The tail of a toy car rides on two bought wheels, joined by an axle that turns in its wooden frame.

Measured from the car's centre line:
- side plates from 10 to 12.5 mm each side, with 2.25 mm holes in line;
- wheels with blind bores 8.2 mm deep from their inner ends. The last 2.5 mm of each bore is 1.95 mm across and grips; the rest is 2.1 mm;
- wanted gap between wheel and plate: 0.3 mm each side, without measuring during assembly.

Each wheel carries up to 3.6 N at 18.5 mm from the centre line and turns at about 185 rpm. A child pushes the wheels on by thumb, with around 40 N. One per car, 20,000 a year, kept indoors.

The bores have floors, so the axle's length can set the gap by itself: 25 mm over the plates, 0.6 mm of play and two bores of 8.2 mm make 42 mm. The child pushes until the wheels stop, and they are in place.

A plain 2 mm rod turns freely in the 2.25 mm holes and is 0.05 mm over the gripping bore, so it needs no knurl or shoulder. The wheel load acts 6 mm outside the plate: 3.6 N × 6 mm = 21.6 N·mm, which is 27.5 MPa in a 2 mm rod. Even double that, with one wheel taking it all, is low for steel.

I cut it from C10C wire, chamfer both ends by 0.3 mm so they enter the grip without shaving the plastic, and plate it with nickel against rust.

The part in CadQuery (millimetres):

```python
"""Rear axle."""

import cadquery as cq

ROD_D = 2
ROD_CHAMFER = 0.3
AXLE_L = 42
length = AXLE_L

wire = (
    cq.Workplane("XY")
    .circle(ROD_D / 2)
    .extrude(length / 2, both=True)
    .faces("<Z or >Z")
    .edges()
    .chamfer(ROD_CHAMFER)
)

result = wire
```
